A spraying drone needs 20 of these plates a year. The plate closes the top of the hub and is the floor of the electronics bay. The datum is the hub's axis, with x toward the nose.

- Eight arms, 20 mm square, lie underneath at 22.5° and every 45° from there, with M4 bolts at radii 62 and 100. At full thrust each pushes up with about 470 N at the outer bolt.
- A dome seals on top, on a foam ring from radius 110 to 114.
- On the four diagonals, M3 screws hold the hub core at radius 47.5, deck posts at 62 and dome tabs at 95.
- A pipe bracket hangs below on M3 screws at (100, ±8).
- Plugs pass through the middle up to 36 mm from the axis, and leads rise there up to 40.5 mm from it.
- Three more leads pass through grommets for 12 mm holes, at radius 78 and ±45°: the pump's two, 2.2 mm thick, at 45° and a 2 mm sensor lead at -45°.
- Spray reaches the underside outside the core and must stay out of the bay.

The dome's seal decides the outline: a plain disc of 114 mm radius, so the foam has an unbroken metal ring to press on. The outer arm bolts at radius 100 keep their heads inside that ring.

I laser-cut the plate from 2.5 mm 6061 and anodise it black. Every feature is a through hole, so one flat cut makes the whole shape.

The middle opening is 86 mm across. Plugs pass easily, the outermost leads clear its edge by 2.5 mm, and 2.8 mm of metal remains to the core's screw holes. Spray is kept out there: the core walls off that space between the hub plates, and a splash cover closes it underneath, but for a 3 mm drain and 0.2 mm gaps round the four leads that leave the cover. Those gaps add up to about 13 mm², so each lead needs a bead of neutral-cure silicone where it leaves the cover; the drain stays open.

Outside the core I cut no drain or lightening windows, since each would let mist into the bay. The only openings there are screw holes, which their screws fill, and the two 12 mm holes, which take grommets. The grommets alone do not keep mist out: their 5 mm bores stay about 12 mm² open round the pump leads and 16 mm² round the sensor lead. Both bores must be filled with neutral-cure silicone once the leads are in, before the drone sprays.

The part in FreeCAD (millimetres):

```python
"""Upper hub plate."""

import math
import FreeCAD as App
import Part
from FreeCAD import Vector


def sin(degrees):
    return math.sin(math.radians(degrees))


def cos(degrees):
    return math.cos(math.radians(degrees))


def polar(radius, degrees):
    return radius * cos(degrees), radius * sin(degrees)


M3_CLEAR, M4_CLEAR = 3.4, 4.5
PLATE_T = 2.5  # hub and motor plates, 6061
ROTORS = 8
ARM_ANGLES = [360 / ROTORS * (k + 0.5) for k in range(ROTORS)]
ROOT_BOLTS = (62, 100)
UPPER_R = 114
HUB_WELL = 86  # the arms' leads turn up and down through it
CORE_SCREW_R = 47.5
HUB_WAY_D = 12
HUB_WAYS = [polar(78, a) for a in (45, -45)]  # pump leads, sensor lead
DIAGONALS = (45, 135, 225, 315)
CORE_SCREWS = [polar(CORE_SCREW_R, a) for a in DIAGONALS]  # they also carry the distribution board
TAB_SCREW_R = 95
DECK_POST_R = 62
STAY_SCREWS = [(100, 8), (100, -8)]
ROOT_HOLES = [polar(r, a) for a in ARM_ANGLES for r in ROOT_BOLTS]


def holes(diameter, points):
    return [Part.makeCylinder(diameter / 2, PLATE_T + 2, Vector(x, y, -1)) for x, y in points]


plate = Part.makeCylinder(UPPER_R, PLATE_T)
cutters = holes(HUB_WELL, [(0, 0)])
cutters += holes(HUB_WAY_D, HUB_WAYS)
cutters += holes(M4_CLEAR, ROOT_HOLES)
cutters += holes(
    M3_CLEAR,
    [polar(r, a) for r in (DECK_POST_R, TAB_SCREW_R) for a in DIAGONALS] + CORE_SCREWS + STAY_SCREWS,
)
plate = plate.cut(cutters)

result = plate
Part.show(result)
```
